- A servo motor's rotor is balanced by removing metal at its ends. This piece gives the metal at the front end and backs the magnets there.
- Shaft seat: steel, 51.1 mm across. A 54 mm collar stops the piece in front.
- Rotor core: its front face lies 8 mm behind that collar and bears on this piece. The core is 86 mm across, with magnets from there to 105.6 mm.
- Nothing may stand beyond 106 mm across, since the stator is lowered over the rotor.
- It mustn't short-circuit the magnets' flux.
- 2,000 rpm, 20 to 145 °C; it must stay tight without a key.
- 3,000 a year.

The piece must be non-magnetic and easy to drill, so it is 6061-T6, turned from tube. Steel here would carry flux from pole to pole across the magnets' ends.

It fills the 8 mm between collar and core. The outside is 99 mm: it overlaps the magnets' ends by 6.5 mm a side, puts balancing metal at a large radius, and stays inside the rotor's own outline.

The bore is 51.0 mm, so it is pressed on with 0.1 mm of interference. By 145 °C aluminium gains 51 × 11×10⁻⁶ × 125 = 0.07 mm on the steel shaft, and 0.03 mm of grip is left. Cold, the hoop stress stays below 0.1 / 51 × 69,000 = 135 MPa, about half the yield strength. All edges have a 0.6 mm chamfer, which also starts the ring on its seat.

The model, in FreeCAD:

```python
"""Front balance ring."""

import FreeCAD as App
import Part
from FreeCAD import Vector

RING_T = 8
RING_EDGE = 0.6
BALANCE_R = 49.5
FRONT_RING_SEAT_R = 25.5

r0 = FRONT_RING_SEAT_R
r1 = BALANCE_R
length = RING_T
edge = RING_EDGE

# The section of a plain ring, its four edges broken.
points = [
    (r0 + edge, 0),
    (r1 - edge, 0),
    (r1, edge),
    (r1, length - edge),
    (r1 - edge, length),
    (r0 + edge, length),
    (r0, length - edge),
    (r0, edge),
]
band = Part.Face(Part.makePolygon([Vector(r, 0, z) for r, z in points + points[:1]]))
ring = band.revolve(Vector(0, 0, 0), Vector(0, 0, 1), 360)

result = ring
Part.show(result)
```
